- End wall of a bench machine's base. It closes the left end under the deck and lets two moving linkages through.
- Datum: y from the base's front face, z from the underside of the walls.
- It stands between the front and rear walls, whose inner faces lie at y 15 and 255.
- The deck's underside is at z 62. Two M4 screws come down through the deck at y 30 and 240, 7.5 mm in from the base's left end.
- Below z 0 lies a flat foot bar.
- Two air cylinder linkages cross the wall at z 35, each up to 15 wide and 13 high. The rear one stays at y 199; the front one is set anywhere from y 82 to 146.
- Load: a share of the deck's left end; the whole machine weighs 55 kg.
- Dry room, visible from outside.
- 150 a year.

The wall has to hold up the deck and still leave a wide opening, so I use solid bar. Mild steel S235 flat, 15 mm thick, is sawn to 240 mm, faced to 62 mm high and painted.

At 15 mm the M4 threads in the top edge have 5.5 mm of steel on each side. They are 10 mm deep and lie beyond the ends of the opening, so they never meet it.

The opening runs from y 65 to 220 and z 19 to 49. That leaves about 10 mm beside the front linkage at its widest setting and 13 mm beside the rear one. A 13 mm beam remains above it and 19 mm below. One opening for both linkages is simpler than two, because the front one moves. Its 8 mm corner radii let a stout cutter mill it in one setting.

The model, in FreeCAD:

```python
"""Left wall."""

import FreeCAD as App
import Part
from FreeCAD import Vector

DOWN = Vector(0, 0, -1)
PITCH = {2.5: 0.45, 3: 0.5, 4: 0.7, 5: 0.8, 6: 1, 8: 1.25, 10: 1.5}
TAP_DRILL = {2.5: 2.05, 3: 2.5, 4: 3.3, 5: 4.2, 6: 5, 8: 6.8, 10: 8.5}
BASE_W = 270
BASE_H = 70
BASE_Z = 75
DECK_T = 8
WALL_T = 15
WALL_H = BASE_H - DECK_T
END_SCREW_Y = (30, 240)
LINK_WAY_Y, LINK_WAY_Z = (65, 220), (94, 124)


def span(x, y, z, r=0):
    """A block between pairs of coordinates; its edges along x are rounded by r."""
    block = Part.makeBox(x[1] - x[0], y[1] - y[0], z[1] - z[0], Vector(x[0], y[0], z[0]))
    if r:
        block = block.makeFillet(r, [e for e in block.Edges if e.BoundBox.XLength > 1])
    return block


def tap(shape, places, way, m, depth):
    """Blind threads; the core hole runs on 2.5 pitches and ends in the drill's point."""
    core, deep = TAP_DRILL[m], depth + 2.5 * PITCH[m]
    for p in places:
        shape = shape.cut(Part.makeCylinder(m / 2, depth, p, way))
        shape = shape.cut(Part.makeCylinder(core / 2, deep, p, way))
        shape = shape.cut(Part.makeCone(core / 2, 0, 0.3 * core, p + way * deep, way))
    return shape


wall = span((0, WALL_T), (WALL_T, BASE_W - WALL_T), (0, WALL_H))
wall = wall.cut(span((0, WALL_T), LINK_WAY_Y, [z - BASE_Z for z in LINK_WAY_Z], 8))
wall = tap(wall, [Vector(WALL_T / 2, y, WALL_H) for y in END_SCREW_Y], DOWN, 4, 10)

result = wall
Part.show(result)
```
